This seal keeps rain, pesticide mist and hose water out of a spraying aircraft's electronics body, between its tub and a removable cover. Measured from the body's centre at the height of the arms' axes, the tub's 3 mm wide rim lies at z = 13 and runs through (50, −156), (78, −126), (128, −76), (128, −50), (121, −36), (121, 36), (128, 50), (128, 76), (78, 126) and (50, 170), mirrored in x, with 9 mm corner radii; over each of four arms, at 45 degrees to the axes, it rises in an arch of 29 mm radius about the arm's axis. The tub's wall leans out 1.5° as it rises; the cover's wall, 2.2 mm thick, leans in 6° from the same outline at z = 13. Screw posts stop the cover's edge 2.2 mm above the rim all round, arches included, and the cover comes off often for service; 1,000 are needed a year.

The gap is fixed at 2.2 mm by the posts, so the seal's free thickness sets its squeeze. I make it 3 mm: closing takes up 0.8 mm, or 27%, which soft closed-cell foam allows with light screws and a thin cover; open cells would soak the water through. Solid rubber would push the cover up between its screws.

The rim climbs 16 mm over every arm. A flat-cut ring would have to be bent into the foot of each arch and could lift there, so I mould the ring with its four arches already formed, 3 mm thick along the arch's radius too.

It is 3.3 mm wide. On the level rim the outer edge stays 0.3 mm inside the rim's edge, about flush with the cover, so it doesn't stand out into the hose jet, and the inner edge overhangs the 3 mm rim by 0.6 mm. The arches are worse: at each crown the tub's wall has leaned out 0.4 mm and the cover's has leaned in 1.9 mm. There 1.6 mm of the seal lies bare outside the cover, where it shows and catches the jet, and rim and cover pinch only 0.7 mm of foam between them, against 2.1 mm on the level. That is too little to trust against a hose. I therefore ask the tub's designer to thicken its wall inward by 1 mm under the whole of each arch, which widens the pinch at the crown to 1.7 mm. The seal's inner edge, 3.6 mm inside the outline, just covers the thickened rim there, so the seal keeps its width. It is bonded to the tub, and so stays in place each time the cover is lifted.

The model, in FreeCAD, is of the seal alone:

```python
"""Canopy gasket."""

import math
import FreeCAD as App
import Part
from FreeCAD import Vector

ARM_ANGLES = {"front left": 225, "front right": 315, "rear right": 45, "rear left": 135}
PLAN = [(50, -156), (78, -126), (128, -76), (128, -50), (121, -36), (121, 36), (128, 50), (128, 76), (78, 126), (50, 170)]
RIM_Z = 13
ARCH_R = 29
GASKET_T = 3


def polar(r, degrees):
    return Vector(r * math.cos(math.radians(degrees)), r * math.sin(math.radians(degrees)), 0)


def both_sides(half):
    """A closed outline from its right half."""
    return [*half, *((-x, y) for x, y in reversed(half) if x)]


def outline(points, r, inset):
    """A face with its corners rounded by r, then drawn in by inset; points run counterclockwise."""
    corners = [Vector(x, y, 0) for x, y in points]
    arcs = []
    for i, p in enumerate(corners):
        back = (corners[i - 1] - p).normalize()
        ahead = (corners[(i + 1) % len(corners)] - p).normalize()
        half_angle = back.getAngle(ahead) / 2
        inward = (back + ahead).normalize()
        centre = p + inward * (r / math.sin(half_angle))
        reach = r / math.tan(half_angle)
        # an inset tightens the outer corners and widens the inner ones
        convex = ahead.cross(back).z > 0
        radius = r - inset if convex else r + inset
        start = centre + (p + back * reach - centre) * (radius / r)
        end = centre + (p + ahead * reach - centre) * (radius / r)
        arcs.append((start, centre - inward * radius, end))

    edges = []
    for i, (start, middle, end) in enumerate(arcs):
        edges.append(Part.Arc(start, middle, end).toShape())
        edges.append(Part.LineSegment(end, arcs[(i + 1) % len(arcs)][0]).toShape())
    return Part.Face(Part.Wire(edges))


def under_rim(lift=0):
    """All that lies below the rim, which arches over each arm."""
    space = Part.makeBox(500, 500, 200, Vector(-250, -250, RIM_Z + lift - 200))
    arches = [Part.makeCylinder(ARCH_R + lift, 40, polar(134, a), polar(1, a)) for a in ARM_ANGLES.values()]
    return space.multiFuse(arches).removeSplitter()


gasket = outline(both_sides(PLAN), 10, 0.3).extrude(Vector(0, 0, 40))
gasket = gasket.cut(outline(both_sides(PLAN), 10, 3.6).extrude(Vector(0, 0, 40)))
gasket = gasket.common(under_rim(GASKET_T))
gasket = gasket.cut(under_rim())

result = gasket.removeSplitter()
Part.show(result)
```
